- Joins the hollow pedestal of a hired-out robot arm to the user's flat plinth. Datum: the vertical shoulder axis, x to the rear.
- Plinth: four M12 bolts with 24 mm washers on a 200 mm square about the datum; two 6 mm locating pins at (-104, ±75).
- Pedestal, standing on top: x -107 to 133, y ±87, its front corners bevelled from (-101, ±49) to (-64, ±87). M8 threads in its underside at (-92, ±38), (-41, ±78), (39, ±78) and (121, ±78). Two 5 mm dowels stand 7 mm out of it at (-1, -82.5) and (80, 82.5).
- Loads: 580 N m of tilt in any direction, 395 N m of twist.
- Unbolted and moved every few weeks; indoors.
- At most 260 mm wide.
- 1,500 a year.

The plate must sit flat, be bolted down many times and carry 580 N m. I cut it by laser from mild steel, which takes repeated clamping under washers better than aluminium, and plate it with nickel.

The M8 screws come from below, so their heads must vanish. A head needs 8.5 mm of depth, and 15 mm of plate leaves 6.5 mm under it. Tilted sideways, the farthest screws carry about 1 kN each, which is little for M8.

The washers reach in to y = 88, 1 mm clear of the pedestal. Outward they reach y = 112, so a width of 234 mm leaves 5 mm beyond them. The plate is 260 mm long, with its corners cut off by 9 mm.

One dowel enters a round hole and the other a short slot that points at the first. Together they fix position and angle without fighting over the distance between them. Both are 8 mm deep and stay blind, so the underside is left whole there.

The plinth's two pins are served in the same way. In two round holes of 6 mm they would have no play, and a small error in the 150 mm between them would keep the plate from going down flat. So the hole at (-104, -75) is 6.05 mm wide, and the one at (-104, 75) is a slot along y, 6.05 mm wide and 7 mm long, which leaves its pin 0.5 mm either way. Both are measured after plating. The laser is too coarse for them in 15 mm of steel, so the hole is drilled and reamed, and the slot milled.

The model, in CadQuery:

```python
"""Foot plate."""

import math
import cadquery as cq

METRIC = {3: (0.5, 2.5, 3.4, 5.5, 2.5), 4: (0.7, 3.3, 4.5, 7, 3), 5: (0.8, 4.2, 5.5, 8.5, 4), 6: (1, 5, 6.6, 10, 5), 8: (1.25, 6.8, 9, 13, 6),
          10: (1.5, 8.5, 11, 16, 8), 12: (1.75, 10.2, 13.5, 18, 10)}
FOOT_FRONT, FOOT_REAR, FOOT_HALF, FOOT_THICK, FOOT_CORNER = -125, 135, 117, 15, 9
ANCHOR_SQUARE, ANCHOR_HOLE, ANCHOR_EDGE = 200, 16, 0.3  # for M12 bolts on hardened washers, 24 across
ANCHORS = [(x * ANCHOR_SQUARE / 2, y * ANCHOR_SQUARE / 2) for x in (-1, 1) for y in (-1, 1)]
ANCHOR_PINS, ANCHOR_PIN_HOLE, ANCHOR_PIN_SLOT = [(-104, -75), (-104, 75)], 6.05, 7  # for 6 mm pins, after plating; the second enters a slot of that length
FOOT_SINK = 8.5  # counterbores of the pedestal screws
RIM_SCREWS = [(x, side * 78) for x in (-41, 39, 121) for side in (-1, 1)]
NOSE_SCREWS = [(-92, -38), (-92, 38)]
PEDESTAL_SCREWS = RIM_SCREWS + NOSE_SCREWS
FOOT_DOWELS = [(-1, -82.5), (80, 82.5)]
DOWEL = 5
DOWEL_DEPTH = 9


def dowel_hole(depth):
    """A cutter for a dowel hole, with its mouth at the origin."""
    return (
        cq.Workplane("XZ")
        .polyline([
            (0, 0),
            (DOWEL / 2 + 0.3, 0),
            (DOWEL / 2, -0.3),
            (DOWEL / 2, -depth),
            (DOWEL / 2 - 0.1, -depth),
            (DOWEL / 2 - 0.1, -depth - 1),
            (0, -depth - 1.9),
        ])
        .close()
        .revolve(360, (0, 0, 0), (0, 1, 0))
    )


plate = (
    cq.Workplane("XY")
    .center((FOOT_FRONT + FOOT_REAR) / 2, 0)
    .rect(FOOT_REAR - FOOT_FRONT, 2 * FOOT_HALF)
    .extrude(FOOT_THICK)
    .edges("|Z")
    .chamfer(FOOT_CORNER)
)

plate = (
    plate.faces(">Z").workplane(origin=(0, 0, 0))
    .pushPoints(ANCHORS)
    .cskHole(ANCHOR_HOLE, ANCHOR_HOLE + 2 * ANCHOR_EDGE, 90)
)
plate = (
    plate.faces(">Z").workplane(origin=(0, 0, 0))
    .pushPoints(ANCHOR_PINS[:1])
    .hole(ANCHOR_PIN_HOLE)
)
plate = (
    plate.faces(">Z").workplane(origin=(0, 0, 0))
    .pushPoints(ANCHOR_PINS[1:])
    .slot2D(ANCHOR_PIN_SLOT, ANCHOR_PIN_HOLE, 90)
    .cutThruAll()
)

clear, head = METRIC[8][2], METRIC[8][3] + 1
plate = (
    plate.faces("<Z").workplane(origin=(0, 0, 0))
    .pushPoints(PEDESTAL_SCREWS)
    .cboreHole(clear, head, FOOT_SINK)
)

# At the second dowel, a slot along the line from the first.
(x0, y0), (x1, y1) = FOOT_DOWELS
plate = plate.cut(dowel_hole(DOWEL_DEPTH - 1).translate((x0, y0, FOOT_THICK)))
plate = (
    plate.faces(">Z").workplane(origin=(0, 0, 0))
    .pushPoints([(x1, y1)])
    .slot2D(1.5 + DOWEL + 0.02, DOWEL + 0.02, math.degrees(math.atan2(y1 - y0, x1 - x0)))
    .cutBlind(1 - DOWEL_DEPTH)
)

result = plate
```
